- Hood over a servo motor's 220 V connection. It comes off together with the cable and its plug. IP54.
- Datum: its base, on a flat gasket, midway between two M3 threads that lie 12.5 mm to each side. The cable leaves forward.
- Plug insert, glued in: 7.2 mm long, 15 wide, its centre 5.5 mm behind the datum, its top 12 mm above the base.
- An earth screw 1.5 mm ahead of the datum stands 3 mm high.
- Cable: 6.5 mm thick, its axis 6.5 mm above the base. Sealing ring: 8.4 outside, 6.4 bore, 3 long.
- Cable pull must not reach the contacts. A steel bar, 15.4 x 4.6 x 1.5 mm, with two 2.2 mm tapping screws 11.4 mm apart, is to clamp the jacket.
- 3,000 a year.

A metal hood over mains contacts would need its own earth. Glass-filled PA6 of grade V0 insulates and resists flame, and moulding forms the seal's seat, the clamp's bosses and the screw seats in one shot.

The room inside is 20 mm long and 16 wide, with a ceiling at 12 mm to which the insert is glued; 2 mm of wall remain above. The cable leaves through an 8 mm bore, 3.7 deep. It squeezes the 8.4 mm ring onto the jacket, and a 6.8 mm throat stops the ring from sliding in.

Behind the ring, the bar is screwed to two bosses that end 4 mm above the base. A rib in the ceiling ends at 9.2 mm, so the jacket is pressed from 6.5 to 5.2 mm and takes the pull.

The M3 heads sink to a seat at 8.5 mm. The outlet's boss runs down to the base, so its outside draws with the rest of the hood; its bore needs a side core.

The model, in FreeCAD:

```python
"""Power cover."""

import math
import FreeCAD as App
import Part
from FreeCAD import Vector

CLEARANCE = {3: 3.4, 4: 4.5, 5: 5.5, 6: 6.6, 8: 9}
TAPPING_L = 6.5
COVER_SCREW = 3
COVER_SCREW_Y = 12.5
COVER_CBORE = 6.4
BOX_REAR = -11.5
BOX_FRONT = 13
BOX_W = 36
BOX_TOP_W = 28
BOX_H = 14
BOX_KNEE = 7.5
BOX_SEAT = 8.5
BOX_ROOM, BOX_CEILING = (-9.5, 10.5, 16), 12  # rear, front, width
OUTLET_D, OUTLET_L, OUTLET_H, OUTLET_BORE, OUTLET_DEPTH, OUTLET_THROAT = 14, 2, 6.5, 8, 3.7, 6.8
CLAMP_AT = 7.9
CLAMP_SEAT = 4
CLAMP_SCREW_Y = 5.7
CLAMP_GAP = 7.2
CLAMP_PILOT = 1.7
ANVIL_W = 1.6
ANVIL_LEVEL = 9.2


def prism(points, way):
    return Part.Face(Part.makePolygon(points + points[:1])).extrude(way)


def rounded(x, y, length, width, radius, z):
    """The outline of a rectangle about (x, y) with rounded corners, at level z."""
    dx, dy = length / 2 - radius, width / 2 - radius
    arcs = []
    for i, (sx, sy) in enumerate(((1, 1), (-1, 1), (-1, -1), (1, -1))):
        centre = Vector(x + sx * dx, y + sy * dy, z)
        arcs.append(Part.makeCircle(radius, centre, Vector(0, 0, 1), 90 * i, 90 * (i + 1)))
    edges = []
    for arc, following in zip(arcs, arcs[1:] + arcs[:1]):
        a = arc.valueAt(arc.LastParameter)
        b = following.valueAt(following.FirstParameter)
        edges += [arc, Part.makeLine(a, b)]
    return Part.Wire(edges)


def drafted(x, y, length, width, radius, start, end, angle):
    """A rounded rectangle raised from level start to level end, leaning in by angle."""
    inset = abs(end - start) * math.tan(math.radians(angle))
    return Part.makeLoft([rounded(x, y, length, width, radius, start),
                          rounded(x, y, length - 2 * inset, width - 2 * inset, radius - inset, end)], True, True)


def roofed(rear, front, width, top_width, knee, height):
    """A cable cover's outside: drafted walls up to the knee, then two slopes."""
    block = drafted((rear + front) / 2, 0, front - rear, width, 1.2, 0, height, 1.5)
    for s in (-1, 1):
        ridge = Vector(rear - 1, s * top_width / 2, height)
        slope = Vector(0, s * (width - top_width) / 2, knee - height)
        upper, lower = ridge - slope, ridge + slope * 2
        block = block.cut(prism([upper, lower, Vector(rear - 1, lower.y, upper.z)], Vector(front - rear + 2, 0, 0)))
    ridges = [e for e in block.Edges
              if abs(e.CenterOfMass.z - height) < 0.01 and abs(abs(e.CenterOfMass.y) - top_width / 2) < 0.01]
    return block.makeFillet(1.5, ridges)


BOX_SCREWS = [(0, s * COVER_SCREW_Y) for s in (-1, 1)]
CLAMP_SCREWS = [(CLAMP_AT, s * CLAMP_SCREW_Y) for s in (-1, 1)]


def box_room():
    rear, front, width = BOX_ROOM
    room = drafted((rear + front) / 2, 0, front - rear, width, 1.5, 0, BOX_CEILING, 1)
    return room.makeFillet(0.5, [e for e in room.Edges if e.CenterOfMass.z > BOX_CEILING - 0.01])


def outlet_core():
    """The room of the sealing ring and of the cable's way, through the hood's inner wall."""
    mouth = BOX_FRONT + OUTLET_L
    seat, inside = mouth - OUTLET_DEPTH, BOX_ROOM[1] - 1
    bore = Part.makeCylinder(OUTLET_BORE / 2, OUTLET_DEPTH, Vector(seat, 0, OUTLET_H), Vector(1, 0, 0))
    throat = Part.makeCylinder(OUTLET_THROAT / 2, seat - inside, Vector(inside, 0, OUTLET_H), Vector(1, 0, 0))
    return bore.fuse(throat)


room = box_room()
for s in (-1, 1):  # bosses of the cable's clamp, in the front corners
    room = room.cut(drafted(CLAMP_AT + 2.8, s * (CLAMP_GAP / 2 + 5), 10, 10, 1.5, BOX_CEILING, CLAMP_SEAT, 0.7))
# the anvil's ends are buried in the bosses
anvil_y = CLAMP_GAP / 2 + 1
anvil_top = ANVIL_W / 2
anvil_tip = anvil_top - (BOX_CEILING - ANVIL_LEVEL) * math.tan(math.radians(5))
anvil = prism([Vector(CLAMP_AT - anvil_top, -anvil_y, BOX_CEILING), Vector(CLAMP_AT + anvil_top, -anvil_y, BOX_CEILING),
               Vector(CLAMP_AT + anvil_tip, -anvil_y, ANVIL_LEVEL), Vector(CLAMP_AT - anvil_tip, -anvil_y, ANVIL_LEVEL)],
              Vector(0, 2 * anvil_y, 0))
room = room.cut(anvil)
for x, y in CLAMP_SCREWS:
    room = room.fuse(Part.makeCylinder(CLAMP_PILOT / 2, TAPPING_L, Vector(x, y, CLAMP_SEAT)))
room = room.removeSplitter()

cover = roofed(BOX_REAR, BOX_FRONT, BOX_W, BOX_TOP_W, BOX_KNEE, BOX_H)

# the outlet's boss runs down to the base, for the draw
x, r = BOX_FRONT - 1, OUTLET_D / 2
foot = Part.makePolygon([Vector(x, -r, OUTLET_H), Vector(x, -r - 0.2, 0), Vector(x, r + 0.2, 0), Vector(x, r, OUTLET_H)])
arch = Part.Arc(Vector(x, r, OUTLET_H), Vector(x, 0, OUTLET_H + r), Vector(x, -r, OUTLET_H)).toShape()
outlet = Part.Face(Part.Wire(foot.Edges + [arch])).extrude(Vector(OUTLET_L + 1, 0, 0))
mouth = BOX_FRONT + OUTLET_L
outlet = outlet.cut(prism([Vector(mouth + 1 / 40, -20, -1), Vector(mouth + 5, -20, -1),
                           Vector(mouth + 5, -20, 20), Vector(mouth - 20 / 40, -20, 20)], Vector(0, 40, 0)))
cover = cover.fuse(outlet).removeSplitter()

cover = cover.cut(room)
cover = cover.cut(outlet_core())
for start, end in ((BOX_ROOM[0], -4.5), (4.5, BOX_ROOM[1])):  # hollows beside the screws
    for _, y in BOX_SCREWS:
        cover = cover.cut(drafted((start + end) / 2, y, end - start, 5.5, 1.2, 0, BOX_CEILING - 1, 2))
cbore = (COVER_CBORE + 0.4) / 2
depth = BOX_H - BOX_SEAT
for x, y in BOX_SCREWS:
    cover = cover.cut(Part.makeCone(cbore - depth * math.tan(math.radians(2)), cbore, depth, Vector(x, y, BOX_SEAT)))
    cover = cover.cut(Part.makeCylinder(CLEARANCE[COVER_SCREW] / 2, BOX_H + 2, Vector(x, y, -1)))

result = cover.removeSplitter()
Part.show(result)
```
